In a pail gripper's claw, an air cylinder pushes one piece down, and that piece works four fingers through links. A 25 mm stem stands on its top face, drawn tight by an M10 screw from below. Four links leave it at 90° to each other. Each is 12 mm thick with a 19 mm wide round end, and turns on an 8 mm pin that lies 24 mm from the axis. The links swing up and down as the claw works. Everything must pass through an 82 mm bore. The push is 1,170 N, in every pick, three shifts a day. We need 400 a year.

Each link should be held on both sides of its pin, so that it pulls straight. A cross does that: two bars 66 mm long and 28 mm wide, with a 13 mm slot in the end of each arm. The slot leaves a 7.5 mm cheek on each side of the link. The corners lie 36 mm from the axis, clear of the 41 mm bore radius.

The slots stop 13.5 mm from the axis. That gives the link's round end 1 mm of room and leaves the 25 mm stem a full seat round the 11 mm screw hole.

The shape is flat, so it is laser-cut from 20 mm mild steel, slots included. The pin holes run through the edges at mid-thickness and are reamed from the four sides. Zinc plating protects it.

CAD program (CadQuery, mm):

```python
"""Spider. The cylinder pushes it down, and its four links, each in its finger's middle plane, draw the fingers shut"""

import cadquery as cq

SPIDER_PIN = (24, -174)
SPIDER_THICK = 20
SPIDER_ARM = 28
LINK_WIDTH = 19
LINK_SLOT = 13

CLEARANCE = {3: 3.4, 4: 4.5, 5: 5.5, 6: 6.6, 8: 9, 10: 11, 12: 13.5, 16: 17.5, 20: 22, 24: 28}

PIVOT_PIN = 8

length = 2 * SPIDER_PIN[0] + 18
cross = (
    cq.Workplane("XY")
    .rect(length, SPIDER_ARM)
    .extrude(SPIDER_THICK)
    .union(cq.Workplane("XY").rect(SPIDER_ARM, length).extrude(SPIDER_THICK))
    .edges("|Z")
    .fillet(2)
)

slots = (
    cq.Workplane("XY")
    .polarArray(SPIDER_PIN[0] - LINK_WIDTH / 2 - 1 + SPIDER_ARM / 2, 0, 360, 4)
    .rect(SPIDER_ARM, LINK_SLOT)
    .extrude(SPIDER_THICK)
    .edges("|Z")
    .fillet(1)
)

# DRAW SCREW
spider = (
    cross.cut(slots)
    .faces(">Z")
    .workplane(origin=(0, 0, SPIDER_THICK))
    .hole(CLEARANCE[10])
)

# LINK
for plane, x, y in (
    ("XZ", SPIDER_PIN[0], -SPIDER_ARM / 2),
    ("YZ", SPIDER_ARM / 2, SPIDER_PIN[0]),
    ("ZX", -SPIDER_PIN[0], SPIDER_ARM / 2),
    ("ZY", -SPIDER_ARM / 2, -SPIDER_PIN[0]),
):
    spider = (
        spider.copyWorkplane(cq.Workplane(plane, origin=(x, y, SPIDER_THICK / 2)))
        .pushPoints([(0, 0)])
        .cskHole(PIVOT_PIN, PIVOT_PIN + 2 * 0.3, 90)
    )

result = spider
```
